- Two heat-treated 5 mm steel pins, 15 mm apart and parallel, must be joined: one on a lift lever, the other on the feed bar above it, inside a sewing machine's arm.
- The lever raises and lowers the bar by 1.4 mm, 4,500 times a minute, and the joint rocks slightly as the bar also moves 3.7 mm lengthwise.
- Load: about 100 N. The foot's 50 N at most acts on the bar 170 mm from its pivot and the link at 105 mm, which makes 81 N; the rest is inertia.
- Each pin leaves 4.2 mm between the lever's or bar's face and a retaining clip.
- It must slip over both pins from the side, in place.
- A wool wick brings a little oil; there is no oil bath.
- 400 a year.

With only a wick for oil, the link should be its own bearing. It is phosphor bronze and runs directly on the steel pins. At 100 N the pressure is 100/(5 x 4) = 5 MPa, so no bushes are needed.

It is a flat strip with round ends, 10 mm wide, 25 mm long and 4 mm thick. That thickness leaves 0.2 mm of end play under the clips. Beside each hole 5 x 4 mm of metal remains in all, which also carries 5 MPa.

A laser cuts the outline from plate. The two holes are then reamed to 5.03 mm in a jig, because their distance sets the height of the feed bar and a laser-cut hole is too rough to run on. Both faces are plain, so the link can go on either way round.

The model, in CadQuery:

```python
"""Lift link."""

from math import dist
import cadquery as cq

RUN = 0.03
LIFT_PIN = (65, 47)
BAR_PIN = (65, 62)
LINK_T = 4

long = dist(LIFT_PIN, BAR_PIN)
d = 5
t = LINK_T
eye = 5

result = (
    cq.Workplane("XY")
    .center(long / 2, 0)
    .slot2D(long + 2 * eye, 2 * eye)
    .extrude(t)
    .faces(">Z")
    .workplane(origin=(0, 0, t))
    .pushPoints([(0, 0), (long, 0)])
    .hole(d + RUN)
)
```
